A soldering robot's head hangs on a carriage that runs along a bridge. The carriage passes under the bridge's front cover, and the gap there must be closed so that no finger gets to the belt.

Datum: x from the middle, y rearward from the bridge's front face.

- The front cover's lower lip ends at y = 8.2. Its end walls have inner faces at x = ±248.5.
- The carriage is 10 mm thick where it passes, from y = 9 to 19, and sweeps x = -217 to 179.
- The beam's flat underside starts at y = 33 (at y = 35 beyond x = -220 and x = 190), with M4 threads at x = ±70 and ±190, y = 41.
- The belt runs 48 mm above that underside, from y = 20.5 to 35.5.
- Columns stand under the beam from x = ±210.5 outward and from y = 43.5 rearward.
- At most 2 mm may hang below the beam, screw heads aside.

Needed: 300 a year.

The gap can't be closed fully, since the carriage runs in it, so it is made too narrow for a finger to reach the belt. The strip's front edge lies at y = 19.8. With the cover's lip at y = 8.2 that would leave a slot of 11.6 mm, in which the 10 mm carriage has 0.8 mm on each side.

That wouldn't meet the need. The belt runs only 50 mm above the slot's mouth, where ISO 13857 asks for 100 mm behind a slot of 10 to 12 mm, and with a carriage 10 mm thick no strip can bring the slot under 10 mm. So a change is asked of two neighbours' designers:

- The carriage gets a groove right across its front face, 4 mm deep and 5 mm high, from 3.5 mm below the beam's underside to 1.5 mm above it. That leaves a neck 6 mm thick. It bends as much as 23 mm of the full plate would, which the carriage's designer must allow for.
- The front cover's lower lip grows by 4 mm, to y = 12.2, and runs in that groove.

The slot is then 19.8 - 12.2 = 7.6 mm, again with 0.8 mm on each side of the carriage. Behind a slot of 6 to 8 mm the standard asks for 20 mm, and the belt is 50 mm away, so the need is met. Without both changes the slot stays at 11.6 mm and the need is missed.

The slot needn't run the full width. Beyond x = ±234 the strip reaches forward to y = 12.5, 0.3 mm short of the longer lip, and closes the ends. At the rear it runs to y = 48, where its corners are cut away round the columns with 0.3 mm of room.

It is one flat piece of 1.5 mm DC01, laser cut and powder coated. Four 4.5 mm holes take M4 screws from below. Only 13 to 15 mm of sheet stands out ahead of the beam, and 22.5 mm at the ends, so it needs no fold to stiffen it.

The part in FreeCAD (millimetres):

```python
"""Bridge bottom strip. Narrows the carriage's slot below the belt; it is notched round the columns.

The part's y = 0 is its front edge at the slot, 19.8 behind the bridge's front face; its top is z = 0.
"""

import FreeCAD as App
import Part
from FreeCAD import Vector

SHEET = 1.5
SEAM = 0.3
CLEAR = {2: 2.4, 3: 3.4, 4: 4.5, 5: 5.5, 6: 6.6, 8: 9}
BASE_W = 500
BASE_D = 535
INNER_X = BASE_W / 2 - SHEET
INNER_Y = BASE_D - SHEET
COLUMN_W = 38
COLUMN_D = 80
COLUMN_X, COLUMN_Y = INNER_X - COLUMN_W, INNER_Y - COLUMN_D / 2  # inner face, middle
BRIDGE_Y = 410
FRONT_COVER_LIP = 12.2  # it runs in a groove in the carriage's front, so that the slot is only 7.6 wide
TOP_STRIP_Y, TOP_SLOT_X = (429.8, 458), 234
TOP_SCREW_Y = (451, 466)
BOTTOM_SCREWS = [(x, TOP_SCREW_Y[0]) for x in (-190, -70, 70, 190)]


def bridge_strip(rear, screws):
    """With the front cover's lip it leaves the slot that the carriage runs in; rear is the right half of its rear edge."""
    front, lip = TOP_STRIP_Y[0], BRIDGE_Y + FRONT_COVER_LIP + SEAM
    half = [(TOP_SLOT_X, front), (TOP_SLOT_X, lip), (INNER_X - SEAM, lip), *rear]
    corners = [Vector(x, y - front, -SHEET) for x, y in half + [(-x, y) for x, y in half[::-1]]]
    strip = Part.Face(Part.makePolygon(corners + corners[:1])).extrude(Vector(0, 0, SHEET))

    slot_corners = [
        e for e in strip.Edges
        if e.BoundBox.ZLength > SHEET / 2
        and abs(abs(e.CenterOfMass.x) - TOP_SLOT_X) < 1e-4
        and abs(e.CenterOfMass.y) < 1e-4
    ]
    strip = strip.makeFillet(2, slot_corners)

    holes = [Part.makeCylinder(CLEAR[4] / 2, SHEET + 2, Vector(x, y - front, -SHEET - 1)) for x, y in screws]
    return strip.cut(holes)


x, y = COLUMN_X - SEAM, COLUMN_Y - COLUMN_D / 2 - SEAM
result = bridge_strip([(INNER_X - SEAM, y), (x, y), (x, TOP_STRIP_Y[1])], BOTTOM_SCREWS)
Part.show(result)
```
